We need a sealed body for a 14 W LED lamp that works at 300 m, 3 MPa, in water up to 30 °C. Datum: the lamp's axis and the window's inner face, measured backward.

- Window: 50 mm across, 12 mm thick, sealed by a 40 x 2 O-ring. A bezel with an M52 x 1 thread holds it and reaches back to 11.5 mm.
- Reflector: pressed into a 36 mm bore, from 0.5 to 9 mm.
- LED board: 35 mm across, its back at 15 mm, on M3 screws at ±13.5. Its wires come through 2.8 mm off the axis, on the line of the screws.
- Cable fitting: M10 x 1, 6 mm of thread, on the axis at the back, sealing on a flat face 14 mm across.
- Mounting: one M6 screw square to the axis, at 27 mm, against a flat 20.5 mm from the axis.
- Zinc anode: M4 stud 5 mm long, 10 mm across, on the back.

Make 120 a year.

Heat and pressure both ask for aluminium, and every sealing face is round, so I turn it from 6061 bar. Bore, window land and thread are cut in one chucking, and the O-ring's groove is milled in the land. It stays bare, and the zinc anode protects it.

The body is 44 mm across. Round the 36 mm bore that leaves 4 mm of wall, at 18 MPa under full pressure. Behind the board I leave 30 mm solid. It carries the LEDs' heat to the water and gives the mounting screw and the anode blind threads that cannot leak.

The wires need a way through that block. A 4 mm hole runs from the board to the cable fitting, on the same 2.8 mm offset as the board's hole, and 4 mm of metal part it from the tip of the wet M6 hole. The M6 thread starts from a 17 mm spot face, 1.5 mm deep, so the mounting has a flat to sit on.

CAD program (build123d, mm):

```python
"""Lamp body. z runs backward along the lamp's axis from the bezel's front face; the window's inner face, the brief's datum, is at z = 17."""

from collections import namedtuple
from build123d import *

SIDES = (1, -1)
AHEAD = (0, -1, 0)
UP = (0, 0, 1)
DOWN = (0, 0, -1)
PITCH = {3: 0.5, 4: 0.7, 5: 0.8, 6: 1, 8: 1.25, 12: 1.75}  # ISO 261 coarse
ANODE_STUD = 5
GLAND_THREAD = 10
GLAND_IN = 6
Port = namedtuple("Port", "bezel mouth aperture lip window pane thread seal cord bore body length floor")
LAMP = Port(58, 45, 40, 5, 50, 12, 52, 40, 2, 36, 44, 62, 32)
FACE_GROOVE = {2: (2.7, 1.5), 2.5: (3.3, 1.9)}  # width and depth by cord, ISO 3601-2
LAMP_SCREW_Z = 44
LAMP_FLAT = 20.5
LED_SCREW = 13.5
LED_WAY = (2.8, 0)
LAMP_WAY_D = 4
LAMP_ANODE = (0, -13)
BAND_W = 12
BAND_SINK = 1
Bore = namedtuple("Bore", "at along d depth pitch blind sink flat ream", defaults=(0, False, 0, False, False))


def tapped(at, along, d, depth, blind=True, pitch=None):
    return Bore(at, along, d, depth, pitch or PITCH[d], blind)


def spot_face(at, along, d, depth):
    return Bore(at, along, d, depth, flat=True)


def anode_seat(at, along):
    return tapped(at, along, 4, ANODE_STUD + 1.5)


def drill(holes):
    """Cuts the holes. A blind thread has three pitches of core hole and the drill's point under it."""
    for h in holes:
        level = Plane(origin=h.at, z_dir=h.along).offset
        cuts = [Solid.make_cylinder(h.d / 2, h.depth, level(0))]
        if h.blind:
            core, end = (h.d - h.pitch) / 2, h.depth + 3 * h.pitch
            cuts += [Solid.make_cylinder(core, end, level(0)), Solid.make_cone(core, 0, 0.6 * core, level(end))]
        if h.sink:
            cuts.append(Solid.make_cone(h.sink / 2, 0, h.sink / 2, level(0)))
        add(cuts, mode=Mode.SUBTRACT, clean=False)


def outline(points):
    """A closed outline through (u, v); a third number rounds that corner, or chamfers it if negative."""
    with BuildSketch(mode=Mode.PRIVATE) as sketch:
        Polygon(*[p[:2] for p in points], align=None)
        for u, v, size in (p for p in points if len(p) > 2):
            corner = sketch.vertices().sort_by_distance((u, v, 0))[0]
            fillet(corner, size) if size > 0 else chamfer(corner, -size)
    face = sketch.sketch.face()
    return face if face.normal_at().Z > 0 else -face


def half_section(points):
    """The half section of a turned piece through (diameter, z), with corners as for an outline."""
    return Plane.XZ * outline([(p[0] / 2, *p[1:]) for p in points])


def sleeve(bore, outside, z0, z1):
    return half_section([(bore, z0), (outside, z0), (outside, z1), (bore, z1)])


LAND_H, LAND_EDGE, BEZEL_THREAD, RELIEF = 1.5, 0.4, 8, 2.5


def window_seat(port):
    """The front of a housing, from its bore over the land and the thread to the end of the thread's relief."""
    seat = port.lip + port.pane
    start, end = seat + LAND_H, seat + LAND_H + BEZEL_THREAD
    return [(port.bore, seat, LAND_EDGE), (port.window, seat), (port.window, start), (port.thread, start, -0.7), (port.thread, end), (port.thread - 1.6, end), (port.thread - 1.6, end + RELIEF)]


def seal_groove(port):
    """Inner and outer diameter, rim and floor."""
    inner, seat, (width, depth) = round(1.01 * port.seal, 1), port.lip + port.pane, FACE_GROOVE[port.cord]
    return inner, inner + 2 * width, seat, seat + depth


def bezel_end(port):
    return port.lip + port.pane + LAND_H + BEZEL_THREAD + RELIEF


LAMP_BODY_HOLES = [Bore((-LED_WAY[0], 0, LAMP.floor), UP, LAMP_WAY_D, LAMP.length - LAMP.floor - GLAND_IN - 2), tapped((0, 0, LAMP.length), DOWN, GLAND_THREAD, GLAND_IN + 2, pitch=1),
                   spot_face((0, LAMP.body / 2, LAMP_SCREW_Z), AHEAD, 17, LAMP.body / 2 - LAMP_FLAT), tapped((0, LAMP_FLAT, LAMP_SCREW_Z), AHEAD, 6, 10.5),
                   *[tapped((s * LED_SCREW, 0, LAMP.floor), UP, 3, 8) for s in SIDES], anode_seat((*LAMP_ANODE, LAMP.length), DOWN)]


def band_groove(d, z):
    """Keeps a housing from sliding in its band clamp."""
    half = BAND_W / 2 + 0.75
    return [(d, z - half), (d - 2 * BAND_SINK, z - half), (d - 2 * BAND_SINK, z + half), (d, z + half)]


port = LAMP
holes = LAMP_BODY_HOLES
guard = 0
band = 0

neck = bezel_end(port)
collar = [(guard, neck, -1), (guard, neck + 14, -1), (port.body, neck + 14)] if guard else [(port.body, neck)]
with BuildPart() as can:
    revolve(half_section([*window_seat(port), *collar, *(band_groove(port.body, band) if band else []),
                          (port.body, port.length, 4), (0, port.length), (0, port.floor), (port.bore, port.floor)]), Axis.Z)
    revolve(sleeve(*seal_groove(port)), Axis.Z, mode=Mode.SUBTRACT)
    drill(holes)

result = can.part
```
